Design the start button of a window cleaning robot. It passes a thumb's push to a small switch under the deck.

Datum: the point where the button's vertical axis meets the deck's surface. The deck slopes down at 11° toward the robot's end.
- Hole in the deck: 20.9 mm, vertical.
- Underside of the deck round the hole: parallel to the surface, 2.6 mm below it.
- Switch: its 3 mm plunger ends 6.7 mm below the datum on the axis, travels 0.25 mm and needs 5.2 N. It returns the button.

The button must not fall out when the robot hangs on a window or is turned over, and no sum of tolerances may hold the switch down. A thumb can push with 50 N. It is touched with wet hands and should be found by feel. It is a visible trim piece; we need 50,000 a year.

The push is vertical but the deck is not, so the body follows the hole's axis while face and flange follow the slope. It is moulded in ABS, parted on the slanted flange, and chrome plated for its looks.

The body is about 20.5 mm across, which leaves 0.2 mm a side in the hole. A flange 24.1 mm wide and 1.1 mm thick traps it from below. The flange's top lies 2.95 mm under the deck's surface, so the button has 0.35 mm of float before it meets the deck, and tolerances do not press the switch.

The inside is hollow, with a skin of about 1.8 mm under the crown. A 2.2 mm post in the middle reaches down to the plunger; 50 N on its 3.8 mm² is 13 MPa.

The crown stands 1.1 mm proud, and an open ring with a bar stands 0.3 mm higher, so that a finger finds it.

The part in build123d (millimetres):

```python
"""Power button."""

import functools
import math
from build123d import *

DRAFT = 0.6  # degrees, on ribs, bosses and seats
CROWN_Z, CROWN_FALL, CROWN_RUN, CREASE_Y, SCOOP_CURVE = 84.8, 20.5, 132, 36, 0.012
DECK_ROWS = [(0, 1.5, 0.99), (20, 1.6, 0.92), (40, 1.7, 0.77), (60, 2.0, 0.58), (80, 2.5, 0.37), (100, 3.0, 0.18), (120, 3.6, 0.07), (140, 4.4, 0.03)]
BUTTON_X = 84.5
BUTTON_D = 20.5
BUTTON_PROUD = 1.1
SYMBOL_R, SYMBOL_W, SYMBOL_GAP, SYMBOL_H = 4.7, 1, 32, 0.3  # the open ring and bar that stand on the button
BUTTON_FLOAT = 0.35  # room over its flange, so that no sum of tolerances holds the key down
SEAT_BACK = 2.6
BOARD_T = 1.6
KEY_BOARD_Z = 65
KEY_H = 3.1
UP = (Align.CENTER, Align.CENTER, Align.MIN)


def slope(degrees):
    return math.tan(math.radians(degrees))


def boss(spots, d, root, tip, mode=Mode.ADD, draft=DRAFT):
    """Round bosses or cored holes along z, d across at the tip and wider at the root."""
    wide = d / 2 + abs(tip - root) * slope(draft)
    with Locations(*[(x, y, min(root, tip)) for x, y in spots]):
        Cone(*((wide, d / 2) if tip > root else (d / 2, wide)), abs(tip - root), align=UP, mode=mode)


def polar(r, degrees):
    return r * math.cos(math.radians(degrees)), r * math.sin(math.radians(degrees))


def deck_section(x, camber, scoop, depth=0.0):
    """Crown height, crease y, and the slope and curvature of the scoop."""
    return CROWN_Z - CROWN_FALL * (x / CROWN_RUN) ** 2 - depth, CREASE_Y - 0.45 * depth, scoop + 2 * camber / CREASE_Y, scoop * SCOOP_CURVE - camber / CREASE_Y ** 2


def deck_z(x, y):
    a, b = next((a, b) for a, b in zip(DECK_ROWS, DECK_ROWS[1:]) if abs(x) <= b[0])
    row = [u + (v - u) * (abs(x) - a[0]) / (b[0] - a[0]) for u, v in zip(a, b)]
    crown, crease, fall, curve = deck_section(*row)
    out = abs(y) - crease
    return crown - row[1] * (y / crease) ** 2 if out < 0 else crown - row[1] - fall * out + curve * out ** 2


def on_deck(x, y, lift=0.0):
    """The plane that touches the deck at x, y, moved out by lift."""
    normal = (deck_z(x - 0.5, y) - deck_z(x + 0.5, y), deck_z(x, y - 0.5) - deck_z(x, y + 0.5), 1)
    return Plane((x, y, deck_z(x, y)), x_dir=(1, 0, -normal[0]), z_dir=normal).offset(lift)


def button_face(lift=0.0):
    """The deck's plane at the button, about the button's own origin."""
    return Plane(Pos(-BUTTON_X, 0, -deck_z(BUTTON_X, 0)) * on_deck(BUTTON_X, 0, lift).location)


@functools.cache
def make_power_button():
    r, foot = BUTTON_D / 2, KEY_BOARD_Z + BOARD_T + KEY_H - deck_z(BUTTON_X, 0)
    flange, rim = -SEAT_BACK - BUTTON_FLOAT, 0.1
    with BuildPart() as crown:  # a flat rim round a low dome
        with BuildSketch(Plane.XZ):
            with BuildLine():
                Polyline((r - 4, BUTTON_PROUD), (0, BUTTON_PROUD), (0, flange - 1.1), (r + 2, flange - 1.1), (r + 2, rim), (r - 1, rim))
                TangentArc((r - 4, BUTTON_PROUD), (r - 1, rim), tangent=(1, 0))
            make_face()
        revolve(axis=Axis.Z)
    with BuildPart() as room:
        boss([(0, 0)], BUTTON_D - 3, -8, 4)
        split(bisect_by=button_face(-0.7), keep=Keep.BOTTOM)
    with BuildPart() as p:
        boss([(0, 0)], BUTTON_D - 0.1, -8, 4)
        add(button_face().location * crown.part, mode=Mode.INTERSECT)
        with BuildSketch(button_face(flange)):
            Circle(r + 1.8)
        extrude(amount=1.1, dir=(0, 0, -1))  # flange that keeps it under the deck
        with BuildSketch(button_face(BUTTON_PROUD)):
            SlotArc(Edge.make_three_point_arc(*(polar(SYMBOL_R, a) for a in (SYMBOL_GAP, 180, -SYMBOL_GAP))), SYMBOL_W)
            SlotCenterPoint((0.7 * SYMBOL_R, 0), (1.15 * SYMBOL_R, 0), SYMBOL_W)
        extrude(amount=SYMBOL_H, dir=(0, 0, 1))
        add(room.part, mode=Mode.SUBTRACT)
        boss([(0, 0)], 2.2, 0, foot)
    return p.part


result = make_power_button()
```
